Body panels of an outdoor robot, 3 mm ABS, stand off a frame of 25 mm square steel tube, and this piece bridges the gap at each fixing. Measured from the tube's outer face on the fixing's axis, the panel's inner face is 33.1 mm away and tilts 5.3° across the tube, while along the tube it runs parallel; an M6 screw comes through the tube square to its face, is undone for service, and lets the panel slide on the tube as it warms. Each fixing carries about 40 N either way with road shocks, outdoors in sun and rain, and 2,000 pieces are needed a year.

The piece has to become part of the panel, so it is ABS too: it grows with the panel and bonds well to it.

It is sawn from bar, 25 mm wide like the tube and 50 mm long. One end is cut square to sit on the tube; the other is cut at 5.3° to lie flat on the panel. The height is 33.1 mm on the axis. Two saw cuts give both faces, so no mould is needed.

The bonded face has about 1,200 mm² left round the hole, so 40 N is only 0.03 N/mm² on the adhesive.

A screw that is undone in service would wear a thread cut in plastic. An 8 mm hole therefore runs right through on the axis, square to the tube face, to take a heat-set M6 brass insert from the tube's side. The insert is 9 mm over its knurls, so they melt 0.5 mm into the plastic all round. In a 9 mm hole they would find no plastic to melt into, and the panel could pull off with the insert left on its screw.

The model, in build123d:

```python
"""Panel block. Bonded behind a panel."""

import math
from build123d import *

HALF = 460
SHOULDER = 46
CROWN = 68
WALL = 3
CROWN_R = ((HALF - SHOULDER) ** 2 / (CROWN - SHOULDER) + CROWN + SHOULDER) / 2
TUBE = 25
HOOP_X = 365
HOOP_OUT = 15
CUT = Mode.SUBTRACT


def sin(a):
    return math.sin(math.radians(a))


def cos(a):
    return math.cos(math.radians(a))


def rect(u0, u1, v0, v1, r=0):
    return [(u0, v0, r), (u1, v0, r), (u1, v1, r), (u0, v1, r)]


def centred(w, h, r=0, at=(0, 0)):
    return rect(at[0] - w / 2, at[0] + w / 2, at[1] - h / 2, at[1] + h / 2, r)


def outline(plane, points, grow=0):
    """A sketch through points (u, v) or (u, v, corner radius), grown all round."""
    with BuildSketch(plane) as sketch:
        Polygon(*[p[:2] for p in points], align=None)
        for u, v, r in (p for p in points if len(p) > 2 and p[2]):
            fillet(sketch.vertices().sort_by_distance((u, v, 0))[0], r)
        if grow:
            offset(amount=grow)
    return sketch.sketch


def prism(plane, points, depth, mode=Mode.ADD, grow=0):
    """Feature: an outline extruded from its plane."""
    extrude(outline(plane, points, grow), abs(depth), dir=plane.z_dir * math.copysign(1, depth), mode=mode)


def rounds(plane, d, points, depth, mode=Mode.ADD):
    """Feature: round bosses standing on a plane."""
    with BuildSketch(plane) as sketch:
        with Locations(*points):
            Circle(d / 2)
    extrude(sketch.sketch, abs(depth), dir=plane.z_dir * math.copysign(1, depth), mode=mode)


def holes(plane, d, points, depth):
    """Feature: holes from a plane, along its normal or (depth < 0) against it."""
    rounds(plane, d, points, depth, CUT)


def rise(x):
    """How far the panel's outer face stands out from the edge of the robot's flat side, at x from the robot's middle, and how many degrees it leans there."""
    flat, x = HALF - SHOULDER, abs(x)
    if x / CROWN_R < flat / (CROWN_R - SHOULDER):
        lean = math.degrees(math.asin(x / CROWN_R))
        return CROWN - CROWN_R * (1 - cos(lean)), lean
    lean = math.degrees(math.asin((x - flat) / SHOULDER))
    return SHOULDER * cos(lean), lean


BLOCK_L, BLOCK_BEVEL, INSERT_HOLE = 50, rise(HOOP_X)[1], 8  # the insert is 9 over its knurls, which melt into the plastic
BLOCK_H = rise(HOOP_X)[0] - WALL / cos(BLOCK_BEVEL) - HOOP_OUT

with BuildPart() as part:
    prism(Plane.XY, centred(TUBE, BLOCK_L), 2 * BLOCK_H)
    split(bisect_by=Plane((0, 0, BLOCK_H), z_dir=(sin(BLOCK_BEVEL), 0, cos(BLOCK_BEVEL))), keep=Keep.BOTTOM)
    holes(Plane.XY, INSERT_HOLE, [(0, 0)], 2 * BLOCK_H)

result = part.part
```
